A road roller of a tracked robot turns on an axle that has to be fixed to the hull's side, a flat S355 plate 10 mm thick. The catch is the height: the axle's centre is only 1.5 mm above the plate's lower edge, and 49.5 mm above the ground. The axle ends in an M16 x 1.5 stud, 18 mm long, and the hull must not be pierced. From the hull's face it is 42 mm to the track's edge, 92 to the roller's middle and 128 to the plate that holds the axle's far end. One roller may take 2.6 kN when the robot sits on a stone. Keep at least 25 mm off the ground. The yearly need is 120.

With the axle almost level with the hull's lower edge, there is no wall behind the lowest 6.5 mm of the stud. The thread therefore needs a block of its own that reaches up to where it can be welded.

I cut it from 20 mm S355 plate on the laser. It takes the 18 mm stud with 2 mm to spare before the hull, and leaves 22 mm to the track. From the axle it reaches 50 mm up, so 51.5 mm of its height lies on the side plate. It widens from 34 mm below to 52 at the top, for more weld where the wall is.

Below the axle it ends after 18 mm with rounded corners, 31.5 mm above the ground. The far support is needed: without it, 2.6 kN at 72 mm from the bracket's face would bend the stud with 187 Nm.

The M16 thread is tapped after welding, because weld heat would pull a finished thread out of square with the far support. A tap follows its hole, so the hole is only drilled to 12 mm beforehand; in the welded hull it is bored to 14.5 mm, in line with the far support and no deeper than the hull's face. At 20 mm the hull's plate stands behind all but the lowest part of the hole and stops the tap, so it takes a bottoming tap: a lead of two threads, 3 mm, leaves 17 mm of full thread, and the stud's last millimetre is bevelled.

The part in CadQuery (millimetres):

```python
"""Roller bracket. The origin is the axle's centre on the hull's face; y points up and z away from the hull."""

import cadquery as cq

BRACKET_T = 20
BRACKET_R = 18
BRACKET_H = 50
ROAD_STUD = (16, 1.5, 18)

bracket = (
    cq.Workplane("XY")
    .polyline([
        (BRACKET_R - 1, -BRACKET_R),
        (BRACKET_R + 8, BRACKET_H),
        (-BRACKET_R - 8, BRACKET_H),
        (-BRACKET_R + 1, -BRACKET_R),
    ])
    .close()
    .extrude(BRACKET_T)
)
bracket = bracket.edges("|Z").edges("<Y").fillet(BRACKET_R - 1)
bracket = bracket.edges("|Z").edges(">Y").fillet(8)
bracket = bracket.faces(">Z").workplane(origin=(0, 0, 0)).hole(ROAD_STUD[0])  # M16 x 1.5

result = bracket
```
